This cover closes the front of a small camera head (21 mm wide, y −19.5 to 14, corners 2.5 mm), holds its circuit board and carries the lens. From its rear face, with x across and y up from the tilt axis, M1.6 threads lie behind it at x ±8, y 11.5 and −17; the board, 0.8 mm thick, is 16.6 × 24.4 mm about y −2.3, has an 8.6 mm tongue up to y 12.8, outer corners rounded to 1.6 mm and screw holes at x ±5.8, y −7.5, and must not stand out behind. On the board's front are a 12 mm square camera module, 1.8 mm high, at y 1.5, whose 4.6 mm square sensor stands 0.8 mm higher, sealed by a 1 mm foam ring, and, under 1.4 mm high, a lamp at y 11 with a 2.5 mm light pipe and small parts at y −12; the lens holder's 8.35 mm pilot and two M1.6 screws, 2 mm deep at x ±5.8, meet the front at y 1.5, for 500 indoor robots a year.

The lens must sit square to the sensor, so one rigid piece locates both. I mill it from 6061, first the front, then the hollows from behind.

The board lies on a floor 1 mm deep, which keeps its back 0.2 mm below the rear face. From there separate pockets go deeper. The module's pocket is 3.45 mm deep and squeezes the foam ring from 1 to 0.65 mm, which closes off the sensor. The lamp has its own pocket, with 1.2 mm of metal between the two, so its light can't leak into the picture.

At 5.5 mm thick, the cover keeps 2.05 mm of metal over the module. That is just enough for the lens holder's screws, which go 2 mm in. An 8.4 mm hole centres the holder's pilot and clears the sensor, which reaches 0.15 mm into it.

A boss 4.8 mm across and 1.5 mm high lengthens the light pipe's hole. Each side has a shallow hollow, 3 mm deep from the front.

The model, in OpenSCAD:

```openscad
// Front cover.

$fn = 96;
eps = 0.01;

CLEAR = 1.8;  // clearance hole for an M1.6 thread
PILOT = 1.6;
HEAD_W = 21;
HEAD_TOP = 14;
HEAD_BOTTOM = -19.5;
HEAD_CORNER = 2.5;
HEAD_H = HEAD_TOP - HEAD_BOTTOM;
HEAD_MID = (HEAD_TOP + HEAD_BOTTOM) / 2;
HEAD_SCREWS = [
    for (y = [HEAD_TOP - HEAD_CORNER, HEAD_BOTTOM + HEAD_CORNER])
        for (x = [HEAD_CORNER - HEAD_W / 2, HEAD_W / 2 - HEAD_CORNER])
            [x, y]
];
FRONT_T = 5.5;
MILL_CORNER = 1.6;
FRONT_EDGE = 0.5;
LENS_Y = 1.5;
LAMP_Y = 11;
LAMP_BOSS = [4.8, 1.5];
PIPE_D = 2.5;

// the hollow in each side of the front cover
WAIST = [7, 21];
WAIST_DEEP = 3;
WAIST_IN = 0.9;

// the camera board lies on its floor
ROOM = [17, 24.8];
ROOM_Y = -2.3;
ROOM_TONGUE = 9;
ROOM_TOP = 13;
ROOM_DEEP = 1;

SEAT_SCREW_X = 5.8;
SENSOR_SCREW_Y = -7.5;
MODULE = [12, 12, 0.8];
MODULE_STRIP = [1.2, 5, 1];
GASKET_FITTED = 0.65;
MODULE_TOP = ROOM_DEEP + MODULE_STRIP[2] + MODULE[2];
MODULE_ROOM = MODULE[0] + 1.2;
MODULE_ROOM_DEEP = MODULE_TOP + GASKET_FITTED;

// the lamp has a room of its own
LAMP_ROOM = [6.4, 3.4];
PARTS_ROOM = [14, 4.6];
PARTS_Y = -12;
SMALL_ROOM_DEEP = 2.4;

NECK_PILOT = 8.4;
SEAT_HOLES = [
    for (y = [SENSOR_SCREW_Y, LENS_Y])
        for (side = [-1, 1])
            [side * SEAT_SCREW_X, y]
];

WAISTS = [for (side = [-1, 1]) [side * (HEAD_W / 2 - WAIST_IN + WAIST[0] / 2), HEAD_MID]];
FRONT_ROOMS = [
    [LENS_Y, [MODULE_ROOM, MODULE_ROOM], MODULE_ROOM_DEEP],  // camera module
    [LAMP_Y, LAMP_ROOM, SMALL_ROOM_DEEP],                    // lamp
    [PARTS_Y, PARTS_ROOM, SMALL_ROOM_DEEP]                   // small parts
];


module rounded_rectangle(size, r) {
    offset(r = r)
        square([size[0] - 2 * r, size[1] - 2 * r], center = true);
}

module head_outline() {
    translate([0, HEAD_MID])
        rounded_rectangle([HEAD_W, HEAD_H], HEAD_CORNER);
}

// The hollow of the front cover.
module sensor_room() {
    // the shoulders beside the tongue have half the corner radius
    offset(r = -MILL_CORNER / 2) offset(delta = MILL_CORNER / 2)
        offset(r = MILL_CORNER) offset(delta = -MILL_CORNER)
            union() {
                translate([0, ROOM_Y])
                    square(ROOM, center = true);
                translate([-ROOM_TONGUE / 2, 0])
                    square([ROOM_TONGUE, ROOM_TOP]);
            }
}

module waist() {
    hull()
        for (side = [-1, 1])
            translate([0, side * (WAIST[1] - WAIST[0]) / 2])
                circle(d = WAIST[0]);
}

module hole(d) {
    // flats, not corners, face the sides
    translate([0, 0, -eps])
        rotate([0, 0, 180 / $fn])
            cylinder(d = d, h = FRONT_T + LAMP_BOSS[1] + 2 * eps);
}

module body() {
    hull() {
        linear_extrude(FRONT_T - FRONT_EDGE)
            head_outline();
        linear_extrude(FRONT_T)
            offset(delta = -FRONT_EDGE)
                head_outline();
    }
    translate([0, LAMP_Y, 0])
        cylinder(d = LAMP_BOSS[0], h = FRONT_T + LAMP_BOSS[1]);
}

module cover() {
    difference() {
        body();

        for (p = WAISTS)
            translate([p[0], p[1], FRONT_T - WAIST_DEEP])
                linear_extrude(WAIST_DEEP + eps)
                    waist();

        translate([0, 0, -eps])
            linear_extrude(ROOM_DEEP + eps)
                sensor_room();

        for (room = FRONT_ROOMS)
            translate([0, room[0], -eps])
                linear_extrude(room[2] + eps)
                    rounded_rectangle(room[1], MILL_CORNER);

        translate([0, LENS_Y, 0])
            hole(NECK_PILOT);
        translate([0, LAMP_Y, 0])
            hole(PIPE_D);
        for (p = HEAD_SCREWS)
            translate(p)
                hole(CLEAR);
        for (p = SEAT_HOLES)
            translate(p)
                hole(PILOT);
    }
}

cover();
```
